This lid closes a vacuum chamber and carries an air cylinder on a pedestal. Heights are from its vacuum face, angles about its axis.

- Plugs into a 356.3 mm bore; seals with a 340 × 7 mm O-ring.
- A retaining ring, 309 mm bore, lies on the outer side: eight M6 screws, 334 mm circle, first at 22.5°.
- Two pedestal walls, 115 × 12.7 mm, outer faces 134 mm apart, are welded to the outer side. They pull outward with 29.8 kN; the ring takes it.
- A bellows flange, 121.7 mm across and 8 mm thick, is fitted from the vacuum side: six vented M5 screws, 107 mm circle, first at 47°, O-ring 88 × 3 mm. The 76 mm bellows passes through the lid, with air outside it.
- A moving plate's 116 mm boss comes 1 mm inside the vacuum face.
- A 12 mm guide rod ends in the outer side, 49 mm out at 17°.
- 0.001 mbar; 120 a year.

The lid is a vacuum wall that gets welded, so it is 304, turned from plate and then drilled.

It is 26 mm thick. Each wall pulls 14.9 kN about 61 mm from the centre line, and the ring holds at a mean 106 mm. That is 670 N·m across the middle. Counting only the 186 mm of full thickness, the stress is 32 MPa.

The rim is 356 mm. Its groove, 345.4 mm at the root and 9 mm wide, squeezes the 7 mm cord 22%. A 3 mm step, 308 mm across, locates the retaining ring.

The 122 mm recess is 11 mm deep, so the 8 mm flange stays 2 mm clear of the moving boss. Its face groove is 2.3 mm deep, and the groove's outer wall backs the O-ring against air from the 80 mm bore. That bore clears the bellows by 2 mm all round.

Every screw hole and the 7.5 mm deep guide hole are blind, so none can leak through. The M5 holes open to the vacuum, and their vented screws let out the air behind them.

The model, in CadQuery:

```python
"""Lid."""

import cadquery as cq
from math import cos, radians, sin

EDGE, CHAMFER = 0.5, 1
PEDESTAL_TURN = 17
GUIDE_D = 12
GUIDE_R = 49
GUIDE_IN = 7.5
LID_D, LID_T, RIM_T, LID_STEP_D = 356, 26, 23, 308
RIM_GROOVE = (345.4, 5, 9)
RIM_CIRCLE, RIM_HOLES, RIM_TAP = 334, 8, (6, 1, 10, 14)  # threads and depths
LID_BORE, LID_RECESS_D, LID_RECESS_H, LID_TAP = 80, 122, 11, (5, 0.8, 9, 11)
FOOT_CIRCLE = 107
FOOT_RING = (88, 3)
BELLOWS_SCREWS = 6
FACE_GROOVE_W, FACE_GROOVE_H = 4, 2.3
FOOT_GROOVE_D = FOOT_RING[0] + 2 * (FOOT_RING[1] - FACE_GROOVE_W)  # the O-ring lies against its groove's vacuum side


def circle_of(d, count, start=0):
    return [(d / 2 * cos(radians(start + 360 * i / count)), d / 2 * sin(radians(start + 360 * i / count))) for i in range(count)]


RIM_AT = circle_of(RIM_CIRCLE, RIM_HOLES, 180 / RIM_HOLES)
GUIDE_AT, FOOT_AT = circle_of(2 * GUIDE_R, 1, PEDESTAL_TURN), circle_of(FOOT_CIRCLE, BELLOWS_SCREWS, PEDESTAL_TURN + 180 / BELLOWS_SCREWS)


def shaft(d, z0, z1, low=EDGE, high=EDGE):
    """One diameter with a chamfer at each end; 0 leaves that end square."""
    return list(dict.fromkeys([(d - 2 * low, z0), (d, z0 + low), (d, z1 - high), (d - 2 * high, z1)]))


def bore(d, z0, z1, low=EDGE, high=EDGE):
    return [(2 * d - x, z) for x, z in shaft(d, z0, z1, low, high)]


LID_OUT = shaft(LID_D, 0, RIM_T, CHAMFER, 1.5) + shaft(LID_STEP_D, RIM_T, LID_T, 0, CHAMFER)
LID_IN = bore(LID_RECESS_D, 0, LID_RECESS_H, EDGE, 0) + bore(LID_BORE, LID_RECESS_H, LID_T)


def revolved(points):
    return (
        cq.Workplane("XZ")
        .polyline([(d / 2, z) for d, z in points])
        .close()
        .revolve(360, (0, 0, 0), (0, 1, 0))
    )


def grooved(from_d, d, z, w):
    return revolved([(from_d, z), (d, z), (d, z + w), (from_d, z + w)])


def face_groove(inner, z):
    return grooved(inner + 2 * FACE_GROOVE_W, inner, z, FACE_GROOVE_H)


def drilled(points, z, d, depth):
    """Holes from height z; a negative depth goes down."""
    return cq.Workplane("XY", origin=(0, 0, z)).pushPoints(points).circle(d / 2).extrude(depth)


def tapped(points, z, d, pitch, thread_depth, drill_depth):
    thread = drilled(points, z, d, thread_depth)
    return thread.union(drilled(points, z, round(d - pitch, 1), drill_depth))


rim_d, rim_pitch, rim_thread, rim_drill = RIM_TAP

lid = (
    revolved(LID_OUT + LID_IN[::-1])
    .cut(grooved(LID_D, *RIM_GROOVE))
    .cut(face_groove(FOOT_GROOVE_D, LID_RECESS_H))
    .cut(tapped(RIM_AT, RIM_T, rim_d, rim_pitch, -rim_thread, -rim_drill))
    .cut(tapped(FOOT_AT, LID_RECESS_H, *LID_TAP))
    .cut(drilled(GUIDE_AT, LID_T, GUIDE_D, -GUIDE_IN))
)

result = lid
```
